We need the load-bearing top of a powered wheelchair's footplate, 20 a year. Measure from the front axle on the chair's middle plane: x forward, z up, mm.

- It sits between two aluminium struts, 25 wide and 45 high, inner faces at y ±171. Their centre line falls forward at 27°, passes 8 below the axle and ends at x 18.
- Two aluminium box beams, 30 wide, run beneath it at y ±153 from x -75 to 123, with a cross tube at x 35. They carry the load forward and are welded to it.
- A plastic cover is bonded on top. Its roof's underside is at z 40, its rim at z 13, and it spans x -152 to 141. Nothing may show below the rim.
- An M4 screw passes each strut at x -91.6, z 27.1; its head clamps on this part.

A person may stand on it: 1,000 N, up to the front edge. Floors are mopped. No tooling money.

The part has to be a flat floor that welds to two struts and hides under a 27 mm deep cover. Folded sheet does this without a tool. I take 3 mm 5052-H32, which bends at an inside radius of 3 and welds to the aluminium struts.

The pan is 342 wide, to fill the space between the struts, and 276 long, inside the cover. All four edges fold down by 24, which leaves 3 to the cover's rim. The side flanges lie flat on the struts and give the weld its seam. They also form a corner in which the box beams lie, against flange and floor at once. The flanges stop 9 short of each corner, so the bends don't run into each other.

One 5.5 hole in each side flange, 12.9 below the top, takes the M4 screw. The extra 1.5 mm allows for the weldment's error. The blank is laser-cut, folded, drilled, and coated after welding.

The part in build123d (millimetres):

```python
"""Footplate pan, drawn upside down: z points down from its top face, and x forward.

The origin is the middle of the top face, 6 behind the front axle and 40 above it.
"""

from build123d import *

CLEAR = {3: 3.4, 4: 4.5, 5: 5.5, 6: 6.6, 8: 9, 10: 10.5, 12: 12.4}
RELIEF = 3  # a folded flange ends so many thicknesses short of the corner
FRONT_X = 365
FRONT_D = 150
FRONT_Z = FRONT_D / 2
TUBE_W = 25
TUBE_H = 45
FRAME_AT = 196
FRAME_IN = FRAME_AT - TUBE_W
RAIL_TOP, RAIL_FRONT, SLOPE = 188, 171, 27
RAIL_Z = RAIL_TOP - TUBE_H / 2
BOSS_ON_STRUT = Vector(FRONT_X - RAIL_FRONT, FRONT_Z - RAIL_Z).rotate(Axis.Z, SLOPE)
POD_SCREW_ON_STRUT = (120, -10)
FOOT_TOP = 118
FOOT_WALL = 3
PAN_T, PAN_L, PAN_H, PAN_X = 3, 276, 24, 359
PAN_W, PAN_TOP = 2 * FRAME_IN, FOOT_TOP - FOOT_WALL


def outline(corners):
    """A closed outline through (x, y) or (x, y, corner radius)."""
    with BuildSketch() as shape:
        with BuildLine():
            Polyline(*[corner[:2] for corner in corners], close=True)
        make_face()
        for x, y, radius in (corner for corner in corners if len(corner) > 2 and corner[2]):
            fillet(shape.vertices().sort_by_distance((x, y, 0))[0], radius)
    return Face(shape.face().outer_wire()) if shape.face().normal_at().Z > 0 else -shape.face()


def folded(span, height, thickness, flange=0):
    """The section of a channel, or with flanges of a hat, bent at an inside radius of one thickness."""
    a, t = span / 2, thickness
    rim = [(a, height - t, t), (a + flange, height - t), (a + flange, height), (a - t, height, 2 * t)] if flange else [(a, height), (a - t, height)]
    half = [(a, 0, 2 * t), *rim, (a - t, t, t)]
    return outline(half + [(-x, *rest) for x, *rest in reversed(half)])


def from_axle(on_strut):
    """A place on the front strut, seen from the front axle."""
    return (Vector(on_strut) - BOSS_ON_STRUT).rotate(Axis.Z, -SLOPE)


POD_SCREW = from_axle(POD_SCREW_ON_STRUT)
PAN_SCREW = FRONT_X + POD_SCREW.X - PAN_X, PAN_TOP - FRONT_Z - POD_SCREW.Y

with BuildPart() as pan:
    extrude(Plane.XZ * folded(PAN_L, PAN_H, PAN_T), PAN_W / 2 - RELIEF * PAN_T, both=True)
    extrude(Plane.YZ * folded(PAN_W, PAN_H, PAN_T), PAN_L / 2 - RELIEF * PAN_T, both=True)
    with Locations(Plane.XZ * Pos(PAN_SCREW)):
        Hole(CLEAR[5] / 2)

result = pan.part
```
